This is the front of a pneumatic control box, 280 mm wide and 460 mm high, and it carries the operating panel. Positions count from its centre, right and up. M4 nuts in the box lie at ±127, ±218. Two 16 mm wide hooks, each bent over the top edge and held by an M5 screw, sit at -55 and 42, at height 213. A regulator with an M30 neck goes at 0, 140; a snap-in gauge needs a 58 x 24 mm opening at 0, 50. A rating plate has two M4 screws 72 mm apart at height -128. A stiffening bar behind has M5 threads at -75, heights 85 and -133. The door must come off with the panel attached. Indoors, at times damp; 60 a year.

Everything on this door is an opening in a flat sheet, so it is one laser-cut blank with no bends; the bar behind gives the stiffness that folded edges otherwise would. I use 2 mm DC01. That holds the gauge's catches and gives the rating plate's M4 screws nearly three threads, so they need no nuts.

The outline matches the box, 280 x 460 mm, with 5 mm corners. The regulator's hole is 30.5 mm for its M30 neck. In the top edge, two notches 16.6 mm wide and 3 mm deep make room for the inside radius of the hooks' bends; a straight edge would hold the hooks off. The other screws pass through clearance holes.

Powder coating protects it from damp, with the threads masked.

The model, in CadQuery:

```python
"""Door."""

import cadquery as cq

CLEAR = {4: 4.5, 5: 5.5, 6: 6.6, 8: 9, 10: 11, 12: 13.5, 20: 21, 25: 25.5}  # ISO 273
PLATE_PITCH = 72
BOX_W = 280
BOX_H = 460
DOOR_T = 2
DOOR_SCREWS = (254, 436)
KNOB_V = 140
GAUGE_V = 50
GAUGE_CUT = (58, 24)
LABEL_V = -128
KNOB_HOLE = 30
STIFFENER_U, STIFFENER_VS = -75, (85, -133)
HOOK_US = (-55, 42)
HOOK_W = 16
HOOK_SCREW_V = 213
HOOK_SLOT = (HOOK_W + 0.6, 4.5)
HOOK_NOTCH = 3


def pair(half):
    return (-half, half)


DOOR_SPOTS = [(u, v) for u in pair(DOOR_SCREWS[0] / 2) for v in pair(DOOR_SCREWS[1] / 2)]

t = DOOR_T
gauge_cut = cq.Sketch().rect(*GAUGE_CUT).vertices().fillet(1)

result = (
    cq.Workplane("XY")
    .box(BOX_W, BOX_H, t, centered=(True, True, False))
    .edges("|Z")
    .fillet(5)
    .faces(">Z")
    .workplane(origin=(0, 0, t))
    .placeSketch(gauge_cut.moved(cq.Location((0, GAUGE_V, 0))))
    .cutBlind(-t)
    .pushPoints([(u, BOX_H / 2) for u in HOOK_US])  # room for the hooks' bends
    .rect(HOOK_SLOT[0], 2 * HOOK_NOTCH)
    .cutBlind(-t)
    .pushPoints(DOOR_SPOTS)
    .hole(CLEAR[4])
    .pushPoints([(0, KNOB_V)])
    .hole(KNOB_HOLE + 0.5)
    .pushPoints([(u, LABEL_V) for u in pair(PLATE_PITCH / 2)])
    .hole(4)
    .pushPoints([(STIFFENER_U, v) for v in STIFFENER_VS] + [(u, HOOK_SCREW_V) for u in HOOK_US])
    .hole(CLEAR[5])
)
```
